- Locks the setting screw of a hydraulic valve against vibration, after the fitter has set it.
- Screw: M18 × 1. Measured from the valve body's flat end, at least 11.5 mm of thread always stands out, the last 0.6 mm of it chamfered.
- Valve body: flat end face, 23.4 mm across or 22 mm over two flats, with the screw in its centre.
- The nut must back off at least 3 mm while the screw is turned.
- Tightening: 12 Nm with an ordinary open spanner. The nut holds no oil pressure.
- Room: 14.5 mm from the screw's axis.
- Indoors, oily hands, occasional resetting.
- 1,500 a year.

At 12 Nm the nut pulls about 12 ÷ (0.2 × 0.018) = 3.3 kN. Five millimetres of M18 × 1 thread carry this at about 25 MPa in shear, so strength does not decide the material. Free-cutting 11SMnPb30 does the job and is quick to drill, tap and part off from hexagon bar.

The bar is 24 mm across flats. That leaves 3 mm of wall over the thread and puts the corners 13.9 mm from the axis, inside the room given. At 5 mm high the nut can back off 5.9 mm and still be fully on the thread.

Both faces are chamfered to a 23.5 mm circle, which matches the body's end, so the nut fits either way round. Zinc plating protects it in the open.

CAD program (build123d, mm):

```python
"""Lock nut."""

from build123d import *

ADJUST_D = 18
NUT_AF, NUT_HEIGHT = 24, 5
NUT_OUT = [(NUT_AF - 0.5, 0), (NUT_AF + 4, 1.3), (NUT_AF + 4, NUT_HEIGHT - 1.3), (NUT_AF - 0.5, NUT_HEIGHT)]
NUT_IN = [(ADJUST_D, 0), (ADJUST_D, NUT_HEIGHT)]


def section(outside, inside=None):
    """The half section of a turned piece, to revolve about z."""
    inside = inside or [(0, outside[0][1]), (0, outside[-1][1])]
    with BuildSketch(Plane.XZ) as sketch:
        Polygon(*[(d / 2, z) for d, z in outside + inside[::-1]], align=None)
    return sketch.sketch


def hexagon_scrap(af, z):
    """What is cut away round a hexagon, from z upward."""
    with BuildSketch(Plane.XY.offset(z)) as sketch:
        Circle(af)
        RegularPolygon(af / 2, 6, major_radius=False, mode=Mode.SUBTRACT)
    return sketch.sketch


with BuildPart() as nut:
    revolve(section(NUT_OUT, NUT_IN))
    extrude(hexagon_scrap(NUT_AF, 0), NUT_HEIGHT, mode=Mode.SUBTRACT)

result = nut.part
```
